- Lines the hollow centre of a robot's turning base: thirteen cables, a bundle 72 mm across, rise through it while grease stays outside. It turns with the turret, at up to 100 degrees/s.
- Datum: the turret's downward face, heights positive upward.
- Turret: a recess 130 mm across and 8 mm deep in that face, then a 90 mm bore up to +29. Four M6 threads in the recess's floor are evenly spaced on a 110 mm circle.
- A fixed shaft seal, 90 × 110 × 12 mm, sits from −144 to −132, with its lip toward the grease above. The tube enters it from above.
- A gear sleeve with a 96 mm bore spins round the tube from −126 to −20. It carries a gear wheel, 270 mm across with a 110 mm bore, that reaches up to −5.
- A rubber cable grip, 78 mm across and 16 mm long, belongs in the top end, and mustn't be pulled down.
- Grease mustn't climb out through the turret's bore.
- 200 a year.

A seal lip runs on this tube for years, so it is C45 turned from hollow bar, ground and hard-chromed. The outside is 89.96 mm: it slips into the turret's 90 mm bore, suits the seal, and clears the spinning sleeve by 3 mm all round. The foot ends at −151, below the seal, and tapers to 86 mm over 5 mm so that it opens the lip instead of folding it.

A flange of 129 by 8 mm fills the turret's recess. Four countersunk M6 screws hold it, with their heads flush above the gears. An O-ring groove at +19 closes the turret's bore.

Inside, the way is 75 mm for the 72 mm bundle. The top is opened to 78 mm for the grip, and the step below it takes the cables' downward pull. Both mouths are tapered where cables enter. The wall between grip and O-ring groove is 4.4 mm.

CAD program (build123d, mm):

```python
"""Cable tube. Heights count from the robot's floor; the datum, the turret's downward face, is at z = 339."""

import math
from typing import NamedTuple
from build123d import *

PITCH = {3: 0.5, 4: 0.7, 5: 0.8, 6: 1, 8: 1.25, 10: 1.5, 12: 1.75, 16: 2, 24: 3}
FINE_PITCH = {"DIN906": 1, "gland": 1.5}
CLEARANCE = {3: 3.4, 4: 4.5, 5: 5.5, 6: 6.6, 8: 9, 10: 11, 12: 13.5, 16: 17.5, 20: 22}
TAP_DRILL = {3: 2.5, 4: 3.3, 5: 4.2, 6: 5, 8: 6.8, 10: 8.5, 12: 10.2, 16: 14, 24: 21}
COUNTERBORE = {5: 10, 6: 11, 8: 14.5, 10: 17.5, 12: 20, 16: 25}
SUNK_HEAD = 2.24  # ISO 10642 head over thread
LEAD_IN = 0.5
SLIP = 0.04
RING_GRIP = 0.01  # k5 under an inner ring, N7 round an outer ring
PUSH = 0.02
CUT = Mode.SUBTRACT
ON_FLOOR = (Align.CENTER, Align.CENTER, Align.MIN)


def on_z(x=0, y=0, z=0, way=1):
    return Plane((x, y, z), x_dir=(1, 0, 0), z_dir=(0, 0, way))


def polar(radius, angle):
    return radius * math.cos(math.radians(angle)), radius * math.sin(math.radians(angle))


def ring(diameter, count, start=0):
    return [polar(diameter / 2, start + 360 * k / count) for k in range(count)]


def revolved(section, plane=Plane.XY, mode=Mode.ADD):
    """A section of (radius, height) points, revolved about the plane's normal."""
    with BuildSketch(Plane(plane.origin, x_dir=plane.x_dir, z_dir=-plane.y_dir)) as sketch:
        Polygon(*section, align=None)
    revolve(sketch.sketch, Axis(plane.origin, plane.z_dir), mode=mode)


def barrel(plane, diameter, start, end, mode=Mode.ADD, end_diameter=None):
    revolved([(0, start), (diameter / 2, start), ((end_diameter or diameter) / 2, end), (0, end)], plane, mode)


class Seat(NamedTuple):
    """A machined bore with its lead-in; the plane lies at its mouth and faces out."""
    plane: Plane
    diameter: float
    depth: float
    through: bool = False

    def cut(self, stock=0):
        r = self.diameter / 2
        if stock:
            barrel(self.plane, self.diameter - 2 * stock, (-1 if self.through else stock) - self.depth, stock + 1, CUT)
        else:
            revolved([(0, -self.depth), (r, -self.depth), (r, -LEAD_IN), (r + LEAD_IN, 0), (0, 0)], self.plane, CUT)


class Screws(NamedTuple):
    """A pattern of screws. The plane lies under their heads and faces out; grip reaches to the tapped piece."""
    name: str
    size: int
    length: float
    plane: Plane
    points: list
    grip: float
    sunk: float = 0  # depth of the counterbores
    kind: str = "ISO4762"
    through: float = 0  # thickness of the tapped piece, where its holes go through
    passage: float = 0  # depth of a grease way that goes on behind the thread

    @property
    def pitch(self):
        return FINE_PITCH.get(self.kind) or PITCH[self.size]

    @property
    def core(self):
        return self.size - self.pitch if self.kind in FINE_PITCH else TAP_DRILL[self.size]

    @property
    def thread(self):
        return self.through or math.ceil(self.length - self.grip + 1.5 * self.pitch)

    @property
    def drilled(self):
        return self.through or self.passage or math.ceil(self.thread + 2.5 * self.pitch)

    @property
    def names(self):
        return copies(self.name, len(self.points))

    def places(self, height=0):
        return [self.plane.location * Pos(x, y, height) for x, y in self.points]

    def seen_from(self, place):
        """The same pattern in the coordinates of a piece that stands at place."""
        return self._replace(plane=Plane(Location(place).inverse() * self.plane.location))

    def clearance_holes(self):
        with Locations(*self.places(-self.grip)):
            Cylinder(CLEARANCE[self.size] / 2, self.grip, align=ON_FLOOR, mode=CUT)
        if self.sunk:
            with Locations(*self.places()):
                Cylinder(COUNTERBORE[self.size] / 2, self.sunk, align=ON_FLOOR, mode=CUT)
        if self.kind == "ISO10642":
            head = SUNK_HEAD * self.size / 2
            with Locations(*self.places(-head + self.size / 2)):
                Cone(self.size / 2, head, head - self.size / 2, align=ON_FLOOR, mode=CUT)

    def pockets(self, width, open_by):
        """Cast pockets for the heads, where no cutter reaches; they may run out away from the pattern's centre."""
        for place, (x, y) in zip(self.places(), self.points):
            with BuildSketch(Plane(place * Rot(0, 0, math.degrees(math.atan2(y, x))))) as pocket:
                with Locations((open_by / 2, 0)):
                    SlotOverall(width + open_by, width)
            extrude(pocket.sketch, amount=self.sunk, mode=CUT)

    def tapped_holes(self):
        with Locations(*self.places(-self.grip - self.thread)):
            Cylinder(self.size / 2, self.thread, align=ON_FLOOR, mode=CUT)
        if not self.through:
            with Locations(*self.places(-self.grip - self.drilled)):
                Cylinder(self.core / 2, self.drilled, align=ON_FLOOR, mode=CUT)

    def threads(self):
        ends = zip(self.places(-self.grip), self.places(-self.grip - self.thread))
        return [{"male": False, "d": self.size, "pitch": self.pitch, "from": a.position, "to": b.position} for a, b in ends]


def copies(name, count):
    return [f"{name}-{k + 1}" for k in range(count)]


def steps(start, *stages):
    """Points of a stepped line from start: (diameter, end) for a cylinder, (diameter, diameter, end) for a cone."""
    points = []
    for *diameters, end in stages:
        points += [(diameters[0] / 2, start), (diameters[-1] / 2, end)]
        start = end
    return [p for p, before in zip(points, [None] + points) if p != before]


class Turned(NamedTuple):
    """A turned shape: its outside and its bore from the low end up, and grooves (diameter, from, to) in either."""
    outside: list
    bore: list = ()
    grooves: list = ()
    bore_grooves: list = ()

    @property
    def section(self):
        """The closed section, with a lead-in on each square outer edge."""
        loop = [Vector(p) for p in dict.fromkeys([*self.outside, *reversed(self.bore or [(0, self.outside[0][1]), (0, self.outside[-1][1])])])]
        points = []
        for before, corner, after in zip(loop[-1:] + loop, loop, loop[1:] + loop[:1]):
            come, go = corner - before, after - corner
            square = come.normalized().cross(go.normalized()).Z > 0.999
            if square and corner.X > 0 and min(come.length, go.length) > 2.5 * LEAD_IN:
                points += [corner - come.normalized() * LEAD_IN, corner + go.normalized() * LEAD_IN]
            else:
                points.append(corner)
        return [(p.X, p.Y) for p in points]

    def turn(self):
        revolved(self.section)
        for diameter, start, end in self.grooves:
            revolved([(diameter / 2, start), (diameter, start), (diameter, end), (diameter / 2, end)], mode=CUT)
        for groove in self.bore_grooves:
            barrel(Plane.XY, *groove, CUT)


def seal_groove(bore, cord, middle):
    """For an O-ring on a spigot, which a bore of the ring's outside squeezes by a fifth."""
    return bore + 0.4 * cord, middle - 0.675 * cord, middle + 0.675 * cord


def keyway(bore, start, end, width, depth):
    """A keyway to DIN 6885 right through a hub, on its +X side."""
    with Locations((0, 0, start)):
        Box(bore / 2 + depth, width, end - start, align=(Align.MIN, Align.CENTER, Align.MIN), mode=CUT)


class Bearing(NamedTuple):
    bore: float
    outside: float
    width: float

    @property
    def land(self):
        """The inner ring's outside diameter."""
        return self.bore + 0.32 * (self.outside - self.bore)

    @property
    def seat(self):
        return self.bore + RING_GRIP

    @property
    def hub(self):
        return self.outside - RING_GRIP

    @property
    def floating(self):
        return self.outside + PUSH


TUBE_SEAL = Bearing(90, 110, 12)
CABLE_WAY, CABLE_LIP, INSERT = 78, 75, 16
GEAR_ROOM_Z = 339
TUBE_FOOT = 188
TUBE_TOP = 368
TUBE_RECESS = Seat(on_z(z=GEAR_ROOM_Z, way=-1), 130, 8)
CABLE_TUBE_SEAL = 86, 2, 358  # bore, cord, height
CABLE_TUBE = Turned(
    steps(TUBE_FOOT, (86, TUBE_SEAL.bore - SLIP, TUBE_FOOT + 5), (TUBE_SEAL.bore - SLIP, GEAR_ROOM_Z), (TUBE_RECESS.diameter - 1, GEAR_ROOM_Z + TUBE_RECESS.depth), (TUBE_SEAL.bore - SLIP, TUBE_TOP)),
    steps(TUBE_FOOT, (83, CABLE_LIP, TUBE_FOOT + 12), (CABLE_LIP, TUBE_TOP - INSERT - 2), (CABLE_WAY, TUBE_TOP - 2), (CABLE_WAY, 82, TUBE_TOP)), [seal_groove(*CABLE_TUBE_SEAL)])
CABLE_TUBE_SCREWS = Screws("Cable tube screw", 6, 20, TUBE_RECESS.plane, ring(110, 4, 45), TUBE_RECESS.depth, kind="ISO10642")
shape = CABLE_TUBE
clearance = [CABLE_TUBE_SCREWS]
tapped = ()
teeth = None
keyed_to = None
spline = None
seals = ()
reamed = ()

start, end = shape.outside[0][1], shape.outside[-1][1]
with BuildPart() as piece:
    shape.turn()
    if teeth:
        teeth.hob()
    if keyed_to:
        keyway(keyed_to.shaft[0], start, end, *keyed_to.key)
    if spline:
        spline.broach(start, end)
    for hole in reamed:
        hole.cut()
    for seal in seals:
        seal.groove()
    for screws in clearance:
        screws.clearance_holes()
    for screws in tapped:
        screws.tapped_holes()

result = piece.part
```
